- Carries the undriven end of a rotating brush or sweep screw. It must draw out endways, so that the rotor can be lifted away.
- Datum: end of the rotor's tube; outward is positive.
- Rotor hub: 70 mm bore from −60 to +7 mm, with a 12.5 mm cross hole at −28 mm for an M12 bolt.
- Bearing: 50 mm bore, its inner ring from 71 to 122.6 mm. It is taken off first.
- On its way out the stub passes a 74 mm hole.
- Load: 2.6 kN across the shaft at the bearing, from a 120 kg rotor and caught shot; 130 rpm.
- Steel dust, no lubrication at the hub.
- 40 a year.

One turned piece of S355 bar, 192 mm long, steps down outward from hub to bearing. Its largest diameter is 69.94 mm, so it passes the 74 mm hole.

The plug fills the hub's 67 mm long bore with 0.06 mm of play: close enough to run true, free enough to pull by hand when new. In service, steel dust and rust will bind it in the dry hub, and a plain end would give a puller no hold. So the outer end has an M16 thread on the axis, 30 mm deep, which takes a slide hammer. A 12.5 mm hole 28 mm inside the tube's end takes the cross bolt, which holds the stub both endways and in turning. A chamfered nose helps it find the bore.

Beyond the hub it drops to a 60 mm collar, then at 70.5 mm to a 49.96 mm seat for the bearing. That shoulder stops 0.5 mm short of the inner ring. The seat runs on to 132 mm, past the ring.

The weakest section is the start of the collar, 83 mm from the bearing's middle: 2.6 kN × 83 mm / 21,200 mm³ is about 10 MPa. The standard bore sets the size, not the load.

The model, in build123d:

```python
"""Idle stub."""

from math import atan2, cos, degrees, dist, radians, sin, tan
from build123d import *

SHAFT_D, SHAFT_PLAY = 50, 0.04
FLANGE_RING = (-9, 42.6)
GEAR_SHAFT_L = 80
ROLLER_D = 108
ROLLER_WALL = 5
PLUG_L, WELD_LAND, COLLAR_D, COLLAR_L, JOURNAL_L = 25, 7, 60, 43.5, 105  # from the tube's end
SOCKET_D = 70
IDLE_GAP = COLLAR_L + 0.5 - FLANGE_RING[0]
ROTOR_HUB_L, STUB_PLAY, STUB_BOLT, STUB_HOLE = 60, 0.06, 28, 12.5  # sweep and brush are cross-bolted to two stubs; from the tube's end
PULLER_THREAD, PULLER_DRILL = (16, 30), (14, 40)  # M16 in the outer end, for a slide hammer: diameter, depth
CUT = Mode.SUBTRACT
WAYS = {"X": (1, 0, 0), "Y": (0, 1, 0), "Z": (0, 0, 1)}


def across(axis, at):
    """The sketch plane square to an axis; its coordinates are (y, z), (x, z) or (x, y)."""
    return {"X": Plane.YZ.offset(at), "Y": Plane.XZ.offset(-at), "Z": Plane.XY.offset(at)}[axis]


def radial(r, angle, about=(0, 0)):
    return about[0] + r * cos(radians(angle)), about[1] + r * sin(radians(angle))


def heading(a, b):
    return degrees(atan2(b[1] - a[1], b[0] - a[0]))


def outline(plane, corners):
    """A sketch through corners (u, v) or (u, v, radius)."""
    ends = []
    for before, p, after in zip([corners[-1], *corners], corners, [*corners[1:], corners[0]]):
        r = p[2] if len(p) > 2 else 0
        turn = (heading(p, after) - heading(before, p) + 180) % 360 - 180
        reach, rise = r * tan(radians(abs(turn) / 2)), r / cos(radians(turn / 2)) - r
        inward = heading(before, p) + turn / 2 + (90 if turn > 0 else -90)
        ends.append((radial(reach, heading(p, before), p), radial(rise, inward, p), radial(reach, heading(p, after), p)))
    with BuildSketch(plane) as sketch:
        with BuildLine():
            for (a, middle, b), following in zip(ends, [*ends[1:], ends[0]]):
                if dist(a, b) > 1e-6:
                    ThreePointArc(a, middle, b)
                if dist(b, following[0]) > 1e-6:
                    Line(b, following[0])
        make_face()
    return sketch.sketch


def rounds(axis, centres, d, a, b, bore=0, mode=Mode.ADD):
    with BuildSketch(across(axis, a)) as sketch:
        with Locations(*centres):
            Circle(d / 2)
            if bore:
                Circle(bore / 2, mode=CUT)
    extrude(sketch.sketch, amount=b - a, dir=WAYS[axis], mode=mode)


def holes(axis, centres, d, a, b):
    rounds(axis, centres, d, a, b, mode=CUT)


def turned(axis, profile, mode=Mode.ADD):
    """A revolved profile of (diameter, place along the axis)."""
    plane = {"X": Plane.YX, "Y": Plane.XY, "Z": Plane.XZ}[axis]
    revolve(outline(plane, [(p[0] / 2, *p[1:]) for p in profile]), Axis((0, 0, 0), WAYS[axis]), mode=mode)


def journal_profile(bore=ROLLER_D - 2 * ROLLER_WALL, longer=0, rims=(), land=WELD_LAND, plug_l=PLUG_L, play=0.4):
    """Plug, collar and bearing seat, from the tube's end at y = 0. The plug runs on outward by the land; this stub is not welded."""
    plug, seat, collar, end = bore - play, SHAFT_D - SHAFT_PLAY, COLLAR_L + longer, JOURNAL_L + longer
    return [(0, -plug_l), (plug - 4, -plug_l), (plug, 2 - plug_l), (plug, land), *(rims or [(COLLAR_D, land)]),
            (COLLAR_D, collar), (seat, collar), (seat, end - 1.5), (seat - 3, end), (0, end)]


def idle_stub_profile():
    return journal_profile(SOCKET_D, GEAR_SHAFT_L - IDLE_GAP, land=2 * WELD_LAND, plug_l=ROTOR_HUB_L, play=STUB_PLAY)


def puller_thread_profile():
    """The tapped hole in the outer end, with the room that its drill leaves beyond the thread."""
    end, (d, depth), (core, floor) = JOURNAL_L + GEAR_SHAFT_L - IDLE_GAP, PULLER_THREAD, PULLER_DRILL
    return [(0, end - floor - 0.3 * core), (core, end - floor), (core, end - depth), (d, end - depth), (d, end), (0, end)]


with BuildPart() as part:
    turned("Y", idle_stub_profile())
    holes("X", [(-STUB_BOLT, 0)], STUB_HOLE, -SOCKET_D, SOCKET_D)
    turned("Y", puller_thread_profile(), CUT)

result = part.part
```
